Design the lid of a four-spindle gear head. The body has a 152 H7 recess 27 mm deep, and the lid ends flush. From the centre, 24 x 6 mm ball bearings sit in its underside at (17.75, -34.75), (-17.75, -55.25), (-10.3, -27.2) and the three points opposite. A 26 mm drive shaft passes through the middle. Above, a quill flange centres with a 47.97 mm spigot 3 mm long and has four M6 threads on a 92 mm circle, at 0, 90, 180 and 270 degrees. Four M6 screws come up from the body at a radius of 64, at 30, 150, 210 and 330 degrees, with a 5 mm dowel at (-64, 0). M8 rod studs enter the top at (52.8, 43.4) and (11.2, 67.4) on one unit, and at (64, -24) on the other. Thrust is up to 1.8 kN. Every screw must be reachable from below. Eight a year.

The lid centres the head on the quill and holds six bearings in line with the body, so roundness and hole position matter most. It is turned from 7075-T6 bar and then drilled and bored on the mill. The alloy's strength suits the short threads and the thin walls between holes.

The rim is 151.96 mm, a close fit in the recess, and a 48 mm counterbore 4 mm deep takes the spigot. Bearing seats are 24 mm wide and 6.1 deep, with an 18 mm relief behind so that only the outer rings can touch. Neighbouring seats on 29 mm centres keep 5 mm of metal between them.

The four flange screws sit in counterbores from below and clamp 20 mm. The body's screws find M6 threads 17 mm deep. All three rod threads are in every lid, so one piece suits both units. The lid is anodised against oil and handling.

The model, in FreeCAD:

```python
"""Head lid."""

import FreeCAD as App
import Part
from FreeCAD import Vector
from math import cos, radians, sin

DRILL = 30
TAP = 90
NEST_PITCH = 90
HOLE_PITCH, HOLE_ANGLE = 41, 30  # the distance between the two spindles of a pair, and their line's angle to X
UP = Vector(0, 0, 1)
DOWN = Vector(0, 0, -1)
PITCH = {3: 0.5, 4: 0.7, 5: 0.8, 6: 1, 8: 1.25, 10: 1.5, 12: 1.75, 16: 2}  # ISO 261
CLEAR = {3: 3.4, 4: 4.5, 5: 5.5, 6: 6.6, 8: 9, 10: 11, 12: 13.5}  # ISO 273
SINK = {3: 6.5, 4: 8, 5: 10, 6: 11, 8: 15, 10: 18, 12: 20}  # DIN 974


def polar(radius, angle, z=0):
    return (radius * cos(radians(angle)), radius * sin(radians(angle)), z)


def circle_of(diameter, count, z=0, first=0):
    return [polar(diameter / 2, first + 360 * k / count, z) for k in range(count)]


def both(half, middle=0):
    return (middle - half, middle + half)


def spot(rotation, point):
    return tuple(round(v, 4) for v in rotation.multVec(Vector(*point)))


def holes(shape, points, way, diameter, depth, lead_in=0):
    """Holes into the face that looks along way."""
    shape = shape.cut([Part.makeCylinder(diameter / 2, depth, Vector(*p), -way) for p in points])
    if lead_in:
        shape = shape.cut([Part.makeCone(diameter / 2 + lead_in, diameter / 2, lead_in, Vector(*p), -way) for p in points])
    return shape


def tapped(shape, points, way, size, depth):
    """Blind threads; the core hole goes three pitches deeper."""
    shape = holes(shape, points, way, size - PITCH[size], depth + 3 * PITCH[size])
    return holes(shape, points, way, size, depth)


def counterbored(shape, points, way, size, depth, sunk):
    shape = holes(shape, points, way, CLEAR[size], depth)
    return holes(shape, points, way, SINK[size], sunk)


def turned(*profile):
    """A profile of (diameter, z) points, revolved about Z."""
    points = [Vector(d / 2, 0, z) for d, z in profile]
    return Part.Face(Part.makePolygon(points + points[:1])).revolve(Vector(0, 0, 0), UP, 360)


def lifted(points, z):
    return [(x, y, z) for x, y, _ in points]


NESTS = [(0, y, 0) for y in both(NEST_PITCH / 2)]
PART_HOLES = circle_of(HOLE_PITCH, 2, 0, HOLE_ANGLE)


def in_both_nests(points):
    return [(x, y + middle, z) for _, middle, _ in NESTS for x, y, z in points]


HEAD_H = 85
LID_D = 152
LID_Z = 58
LID_RIM = LID_D - 0.04
RODS = [(24, 64, 0), (-24, 64, 0)]  # in the machine's axes, turned back below by each unit's angle; the first keeps the head from turning
SPINDLES = in_both_nests(PART_HOLES)
LID_SCREWS, LID_DOWEL = [polar(64, angle) for angle in (30, 150, 210, 330)], (-64, 0, 0)
FLANGE_SCREWS = circle_of(92, 4)
HEAD_SCREW_GRIP = 20  # all of the head's screws go in from below


def equally_far(a, b):
    """The point that is as far from the origin as from a and b."""
    (ax, ay, _), (bx, by, _) = a, b
    twice_area, aa, bb = 2 * (ax * by - ay * bx), ax**2 + ay**2, bx**2 + by**2
    return ((aa * by - bb * ay) / twice_area, (bb * ax - aa * bx) / twice_area, 0)


IDLERS = [equally_far(*SPINDLES[:2]), equally_far(*SPINDLES[2:])]

thick, rim = HEAD_H - LID_Z, LID_RIM
lid = turned((28, 0), (rim - 1, 0), (rim, 0.5), (rim, thick), (49, thick), (48, thick - 0.5), (48, thick - 4), (28, thick - 4))
lid = holes(lid, SPINDLES + IDLERS, DOWN, 24, 6.1, 0.5)
lid = holes(lid, SPINDLES + IDLERS, DOWN, 18, 7.5)
lid = holes(lid, [LID_DOWEL], DOWN, 5, 11)
lid = tapped(lid, LID_SCREWS, DOWN, 6, 17)
lid = counterbored(lid, FLANGE_SCREWS, DOWN, 6, thick, thick - HEAD_SCREW_GRIP)
rod_holes = [spot(App.Rotation(UP, -angle), p) for angle, rods in ((DRILL, RODS), (TAP, RODS[:1])) for p in lifted(rods, thick)]
lid = tapped(lid, rod_holes, UP, 8, 12)

result = lid.removeSplitter()
Part.show(result)
```
